A gas flowmeter must sit flush in a front panel, held from behind. Design the holder: two a machine, 400 a year. Heights are from the meter's middle, depths from the panel's front face.

- Panel: 1.2 mm thick, window 29.4 x 115.4 mm, with a 2.9 mm hole 76 above and 76 below.
- Meter: an acrylic block 29 wide, 115 high and 43 deep. Its back has M4 threads 20 above and below. A plug stands 3.5 mm proud of its top.
- Ports: 42 above and below, a brass insert sits in the back. Its 18 mm collar is level with the back face. Its tail, 18 mm round with flats 14 mm apart at top and bottom, stands out 6 mm.

The holder must also keep the inserts in and stop them turning while hose fittings are tightened. Gas at 1 bar gauge pushes the upper one out with 15 N. Dry indoor air.

One hat-shaped strap does three jobs: it sets the meter's depth, traps the inserts and keys them. It is laser cut from 1.2 mm galvanised sheet and folded, and needs no further coat.

Its ears lie against the back of the panel, and the inside of its back is 43 mm behind the panel's front. A block 43 mm deep therefore comes out flush without adjustment. Inside, the strap is 123.4 mm high, which leaves 0.7 mm over the plug.

Two 4.5 mm holes take the M4 screws into the block. The ears have 4.2 mm holes for M2.5 clinch nuts, so the panel screws go in from the front with nothing to hold behind.

Each port opening is 18.5 mm wide but only 14.4 mm high. The tail passes with its flats level and can't turn; the 18 mm collar can't follow. A width of 26 mm leaves 3.75 mm of metal on each side of the opening.

CAD program (build123d, mm):

```python
"""Meter strap."""

from build123d import *

SIDES = (-1, 1)
HANGING = (Align.CENTER, Align.CENTER, Align.MAX)


def grid(xs, ys):
    return [(x, y) for x in xs for y in ys]


def corners(x, y):
    return grid((-x, x), (-y, y))


CLEAR = {2.5: 2.9, 3: 3.4, 4: 4.5, 5: 5.5, 6: 6.6}  # ISO 273
CLINCH = {2.5: (4.2, 6.3, 1.5), 3: (4.2, 6.3, 1.5), 4: (5.4, 7.9, 2)}  # hole, body, high
SHEET = 1.2
STRAP_W, STRAP_END, FLUSH_GAP = 26, 7, 0.2
METER_EAR = 76
METER_PORT = 42
METER_D = 43
METER_FIX = 20
METER_STRAP_H = 123
INSERT_RECESS = 18.5
INSERT_FLATS = 14


def spots(place, points, z=0):
    return [place * Pos(x, y, z) for x, y in points]


def holes(place, points, d, depth):
    """Holes that go in against the z of place."""
    with Locations(*spots(place, points)):
        Cylinder(d / 2, depth, align=HANGING, mode=Mode.SUBTRACT)


def folded(plane, points, t, length, r=None):
    """Sheet with square bends, its length centred on plane. The points follow one face; the metal lies to their left."""
    r = r or t
    path = [Vector(p) for p in points]
    ways = [(b - a).normalized() for a, b in zip(path, path[1:])]
    lefts = [Vector(-w.Y, w.X) * t for w in ways]
    back = [path[0] + lefts[0], *(p + a + b for p, a, b in zip(path[1:], lefts, lefts[1:])), path[-1] + lefts[-1]]
    with BuildSketch(plane) as section:
        Polygon(*path, *back[::-1], align=None)
        for k, (a, b) in enumerate(zip(ways, ways[1:]), 1):
            for corner, radius in zip((path[k], back[k]), (r + t, r) if a.cross(b).Z > 0 else (r, r + t)):
                fillet(section.vertices().sort_by_distance(corner)[0], radius)
    extrude(section.sketch, amount=length / 2, both=True)


def hat(height, depth, ear):
    """A strap that holds a unit flush with the panel whose face is at z = 0."""
    h, end = height / 2 + FLUSH_GAP, ear + STRAP_END
    folded(Plane.YZ, [(end, -SHEET), (h, -SHEET), (h, -depth), (-h, -depth), (-h, -SHEET), (-end, -SHEET)], SHEET, STRAP_W)
    holes(Pos(0, 0, -SHEET), [(0, -ear), (0, ear)], CLINCH[2.5][0], SHEET)


with BuildPart() as strap:
    hat(METER_STRAP_H, METER_D, METER_EAR)
    holes(Pos(0, 0, -METER_D), [(0, s * METER_FIX) for s in SIDES], CLEAR[4], SHEET)
    with BuildSketch(Plane.XY.offset(-METER_D)):
        with Locations(*[(0, s * METER_PORT) for s in SIDES]):
            Circle(INSERT_RECESS / 2)
        with Locations(*[(0, a * METER_PORT + b * (INSERT_FLATS + FLUSH_GAP)) for a, b in corners(1, 1)]):
            Rectangle(INSERT_RECESS, INSERT_FLATS, mode=Mode.SUBTRACT)
    extrude(amount=-SHEET, mode=Mode.SUBTRACT)

result = strap.part
```
